One pin at each end of the tilt cylinder joins it to the arm and to the hammer. From the middle plane, the supporting bosses run from 41 to 90 mm on both sides, bored 70 mm, with a 1 mm chamfer at each mouth of the bore. Between them sits a spherical bearing with a 70 mm bore and an inner ring 49 mm wide. The pin goes in from one side and must neither turn nor wander. For that, a block 25 mm high is welded beside the boss on the entry side, its face 50.5 mm from the pin's axis, and a plate bolted on the block reaches in to 43 mm from the axis. The usual load is up to 283 kN; the rare worst is about 635 kN. Expect shock and grit. Eighty a year. Fitters must be able to drive it out on site.

Half of 635 kN goes to each boss. If a boss carries a quarter of the way in, at 53 mm, and the bearing loads the pin 12 mm from the middle, the bending moment is 317 x 0.041 = 13 kN m. On a 69.94 mm shank that is about 390 MPa, too much for plain structural steel. Quenched and tempered 42CrMo4 has room: the head calls for bar over 110 mm thick, and at that size the yield is near 550 MPa.

The pin is turned, then induction hardened and ground, since it has to slide in and out past grit. Its play of only 0.06 mm limits hammering in the bores.

The shank is 184 mm long, 4 mm more than the bosses, with a 3 mm chamfer to find the far bore; the end that stands out is where a fitter drives it back. The head is 110 mm across and 24.5 mm high. A flat milled 50 mm from the axis lies against the block and stops it turning, and the bolted plate overlaps the head by 7 mm.

The model, in build123d:

```python
"""Tilt eye pin."""

import math
from collections import namedtuple
from functools import cache
from build123d import *

Pin = namedtuple("Pin", "d head flat play")
EYE_PLAY = 0.06
EYE_PIN = Pin(70, 110, 50, EYE_PLAY)
PIN_HEAD_H, PIN_CROWN, PIN_OUT, ROOT = 24.5, 3, 4, 0.8
LEVER_Y = 90


def facing(at, z, x=None):
    """A place whose z axis points along z."""
    return Plane(origin=at, z_dir=z, x_dir=x).location


def drills(holes):
    """The room that the drills and taps leave."""
    rooms = []
    for h in holes:
        r, deep = h.get("ream", h["d"]) / 2, h["depth"]
        mouth = [(h["tap"] / 2, 0), (h["tap"] / 2, h["tap_depth"]), (r, h["tap_depth"])] if "tap" in h else [(r, 0)]
        top, end = [(0, 0)], deep + r / math.tan(math.radians(59))
        if "spot" in h:
            face, sunk = h["spot"]
            top, end = [(0, -sunk), (face / 2, -sunk), (face / 2, 0)], deep
        with BuildPart() as room:
            with BuildSketch(Plane.XZ):
                Polygon(*top, *mouth, (r, deep), (0, end), align=None)
            revolve(axis=Axis.Z)
        rooms.append(room.part.moved(facing(h["at"], h["along"])))
    return rooms


def steps(runs, ends=(1, 1), inside=False, start=0):
    """A line of (diameter, z) from runs of (diameter, length), with a chamfer at each end."""
    line, z = [], start
    for d, length in runs:
        line += [(d, z), (d, z + length)]
        z += length
    flare = 2 if inside else -2
    if ends[0]:
        line[:1] = [(line[0][0] + flare * ends[0], start), (line[0][0], start + ends[0])]
    if ends[1]:
        line[-1:] = [(line[-1][0], z - ends[1]), (line[-1][0] + flare * ends[1], z)]
    return line


def eased(line):
    """The line with the inside corner of each shoulder eased, so that the quench starts no crack there."""
    out = line[:2]
    for (d0, z), (d1, _) in zip(line[2:-2:2], line[3:-1:2]):
        out += [(d0, z - ROOT), (d0 + 2 * ROOT, z), (d1, z)] if d1 > d0 else [(d0, z), (d1 + 2 * ROOT, z), (d1, z + ROOT)]
    return out + line[-2:]


def turned(outside, inside=None, holes=()):
    """A round piece along z from its outer and inner line."""
    inside, drilled = inside or [(0, outside[0][1]), (0, outside[-1][1])], drills(holes)
    with BuildPart() as piece:
        with BuildSketch(Plane.XZ):
            Polygon(*((d / 2, z) for d, z in outside + inside[::-1]), align=None)
        revolve(axis=Axis.Z)
        if drilled:
            add(drilled, mode=Mode.SUBTRACT)
    return piece.part


PIN_TOP = PIN_HEAD_H + PIN_CROWN


def pin_line(pin, length):
    """The head stands on z = 0, with a raised crown; the shank hangs below."""
    crown = [(pin.d + 2 * PIN_CROWN, PIN_HEAD_H), (pin.d, PIN_TOP)]
    return eased(steps([(pin.d - pin.play, length), (pin.head, PIN_HEAD_H)], (3, 2), start=-length)) + crown


def headed_pin(pin, length, holes=()):
    """The flat on its head lies against the keeper pad, so that it can't turn."""
    body = turned(pin_line(pin, length), holes=holes)
    with BuildPart() as piece:
        add(body)
        with Locations((pin.flat, 0, 0)):
            Box(pin.head, pin.head, PIN_HEAD_H, align=(Align.MIN, Align.CENTER, Align.MIN), mode=Mode.SUBTRACT)
    return piece.part


def pin_length(half):
    return 2 * half + PIN_OUT


@cache
def make_tilt_eye_pin():
    return headed_pin(EYE_PIN, pin_length(LEVER_Y))


result = make_tilt_eye_pin()
```
